Design the fixed surround of a cabinet's rear door. It fills the gap between the two side skins, 626 mm wide, from 95 to 635 mm above the floor, flush with their 2 mm sheet, and also joins the floor pan's rear edge at 97 to 99 mm. The door is a flat sheet of 620 x 480 mm, from 123 to 603 mm high, that lies on the outside; with its fans it weighs about 5 kg. A fully wired electrical plate of 560 x 427 mm, standing from 150 to 577 mm, must go in and out through the opening. Fitters take the door off often, and hands brush the outline. Yearly need: 200.

The wired plate decides the opening: 580 x 440 mm leaves 10 mm at each side and 6 to 7 mm above and below. The door then laps the frame by 20 mm all round, which leaves a land for its screws.

It is one flat piece of 2 mm DC01, laser-cut and welded between the skins in the same plane. Cutting it whole avoids four strips with corner welds to dress.

Six M4 clinch nuts sit at 300 mm either side of the middle, at three heights 170 mm apart. They stand halfway across the lap, 10 mm from the opening's edge. Threads in the sheet itself would have fewer than three turns and wouldn't last with a door that comes off often. The opening's corners have 8 mm radii, and the edges of outline and opening are broken by 0.3 mm on both faces before coating. Breaking the outline alone would leave the opening sharp, and fitters' hands and the plate's wiring pass it whenever the door is off. The nuts' holes keep their sharp edges, because a chamfer would take away metal that the nuts grip.

The model, in build123d:

```python
"""Rear frame."""

import math
from functools import cache
from build123d import *

FRONT = (0, -1, 0)


def both(size, about=0):
    return about - size, about + size


def grid(xs, ys, zs):
    """All points with these coordinates; each is one number or several."""
    xs, ys, zs = (v if isinstance(v, (tuple, list)) else [v] for v in (xs, ys, zs))
    return [(x, y, z) for x in xs for y in ys for z in zs]


def row(count, pitch, about=0):
    return [about + pitch * (k - (count - 1) / 2) for k in range(count)]


CLINCH_HOLE = {3: 4.2, 4: 5.4}
SHEET = 2
EDGE_BREAK = 0.3  # on cut edges that a hand meets
DEPTH = 680
TABLE_Z, TABLE_T = 650, 15
FRAME_TOP, SKIRT_Z = TABLE_Z - TABLE_T, 95
SLOT_X = 313
DOOR_X, DOOR_Z, DOOR_LAP = 310, (123, 603), 20  # the electrical plate passes its opening
DOOR_SCREWS = grid(both(DOOR_X - DOOR_LAP / 2), DEPTH / 2, row(3, 170, sum(DOOR_Z) / 2))
PLANES = {"x": (Plane.YZ, 1), "y": (Plane.XZ, -1), "z": (Plane.XY, 1)}
CUT = Mode.SUBTRACT
ON_END = (Align.CENTER, Align.CENTER, Align.MIN)


def facing(point, way):
    return Plane(origin=point, z_dir=way).location


def outline(plane, corners):
    """A sketch through corners (u, v) or (u, v, radius)."""
    if sum(a[0] * b[1] - a[1] * b[0] for a, b in zip(corners, [*corners[1:], corners[0]])) < 0:
        corners = corners[::-1]
    with BuildSketch(plane) as sketch:
        Polygon(*[c[:2] for c in corners], align=None)
        for radius in {c[2] for c in corners if len(c) > 2 and c[2]}:
            fillet([v for v in sketch.vertices() if any(c[2:] == (radius,) and math.dist(c[:2], (v.X, v.Y)) < 1e-6 for c in corners)], radius)
    return sketch.sketch


def prism(axis, span, corners, mode=Mode.ADD):
    """An outline extruded along an axis; its corners lie on the other two axes, in the order x, y, z."""
    plane, sign = PLANES[axis]
    extrude(outline(plane.offset(sign * span[0]), corners), amount=span[1] - span[0], dir=plane.z_dir * sign, mode=mode)


def oblong(us, vs, radius=0):
    return [(us[0], vs[0], radius), (us[1], vs[0], radius), (us[1], vs[1], radius), (us[0], vs[1], radius)]


def pegs(d, points, way, length, mode=Mode.ADD):
    with Locations(*[facing(p, way) for p in points]):
        Cylinder(d / 2, length, align=ON_END, mode=mode)


def drill(d, points, way, depth):
    pegs(d, points, way, depth, CUT)


def clinch(m, points, way):
    drill(CLINCH_HOLE[m], points, way, SHEET)


@cache
def rear_sheet():
    span = (DEPTH / 2 - SHEET, DEPTH / 2)
    with BuildPart() as frame:
        prism("y", span, oblong(both(SLOT_X), (SKIRT_Z, FRAME_TOP)))
        prism("y", span, oblong(both(DOOR_X - DOOR_LAP), (DOOR_Z[0] + DOOR_LAP, DOOR_Z[1] - DOOR_LAP), 8), CUT)
        clinch(4, DOOR_SCREWS, FRONT)
    return frame.part


with BuildPart() as frame:
    add(rear_sheet())
    wires = [wire for face in frame.faces().filter_by(Axis.Y) for wire in face.wires()]
    chamfer([e for wire in wires if len(wire.edges()) > 1 for e in wire.edges()], EDGE_BREAK)  # outline and opening; the clinch holes, of one edge each, stay sharp

result = frame.part
```
